- Covers the controller board on the tail of an actuator. 100 a year.
- Datum: the flat face of a 42 mm square heat sink, z = 0, with the actuator's axis as centre.
- Board: 36 mm square, from z = 3 to 4.6 mm. The wires above it arch up to z = 27.9 mm.
- Two M3 standoffs end at z = 29.6 mm, at x = 3, y = ±14 mm. Their threads are 7 mm deep, and we stock M3 × 10 screws.
- A cable plug leaves toward +x at y = 0. Its header is 12.65 mm wide and spans z = 4.6 to 12 mm, with a latch on top up to z = 15 mm that a finger must press.
- The board gives off a few watts at most. Keep fingers out.
- The cover may not be wider than the heat sink.

This is a five-sided box with a window and vents, at a volume that carries no mould, so it is printed in PA12 powder, which needs no draft or supports.

The outside matches the 42 mm heat sink. Walls of 2 mm leave 38 mm inside, 1 mm round the board. The inside is 29.6 mm deep, so the floor lands on the standoffs just as the rim meets the heat sink, and the wires keep 1.7 mm. The floor is 4 mm thick for a reason: an M3 × 10 screw then enters 6 mm of a 7 mm thread. With a 2 mm floor it would bottom before it clamped.

The window is 13.65 mm wide and open from the rim up to 17 mm. The cover therefore slips over the fitted header, and the latch stays free. Five slots, 2.5 × 14 mm, on each of two opposite sides let warm air out and keep fingers away.

The model, in CadQuery:

```python
"""Rear cover. Its rim lies on z = 0 against the heat sink."""

import cadquery as cq

CLEAR = {3: 3.4, 4: 4.5, 5: 5.5, 6: 6.6, 8: 9}
BODY = 42
BODY_R = 3
BOARD_T = 1.6
BOARD_HOLE = (3, 14)
SINK_H = 16
SINK_FLOOR = 13
HIGH_POST, COVER_WALL, COVER_FLOOR, VENT = 25, 2, 4, (2.5, 14)
STRUT_PLUG = (9.9, 12.65, 7.4)
COVER_L = SINK_H - SINK_FLOOR + BOARD_T + HIGH_POST + COVER_FLOOR
SIDES = (-1, 1)
POSTS = [(BOARD_HOLE[0], s * BOARD_HOLE[1]) for s in SIDES]

cavity = (
    cq.Workplane("XY")
    .rect(BODY - 2 * COVER_WALL, BODY - 2 * COVER_WALL)
    .extrude(COVER_L - COVER_FLOOR)
    .edges("|Z")
    .fillet(BODY_R - COVER_WALL)
)
window = (
    cq.Workplane("XY")
    .center(BODY / 2, 0)
    .rect(3 * COVER_WALL, STRUT_PLUG[1] + 1)
    .extrude(SINK_H - SINK_FLOOR + BOARD_T + STRUT_PLUG[2] + 5)
)  # window for the plug and its latch
vents = (
    cq.Workplane("XZ", origin=(0, 0, COVER_L / 2))
    .rarray(2 * VENT[0] + 1, 1, 5, 1)
    .slot2D(VENT[1], VENT[0], 90)
    .extrude(BODY, both=True)
)
holes = cq.Workplane("XY").pushPoints(POSTS).circle(CLEAR[3] / 2).extrude(COVER_L + 1)

cover = (
    cq.Workplane("XY")
    .rect(BODY, BODY)
    .extrude(COVER_L)
    .edges("|Z")
    .fillet(BODY_R)
    .faces(">Z")
    .edges()
    .chamfer(1)
    .cut(cavity)
    .cut(window)
    .cut(vents)
    .cut(holes)
)

result = cover
```
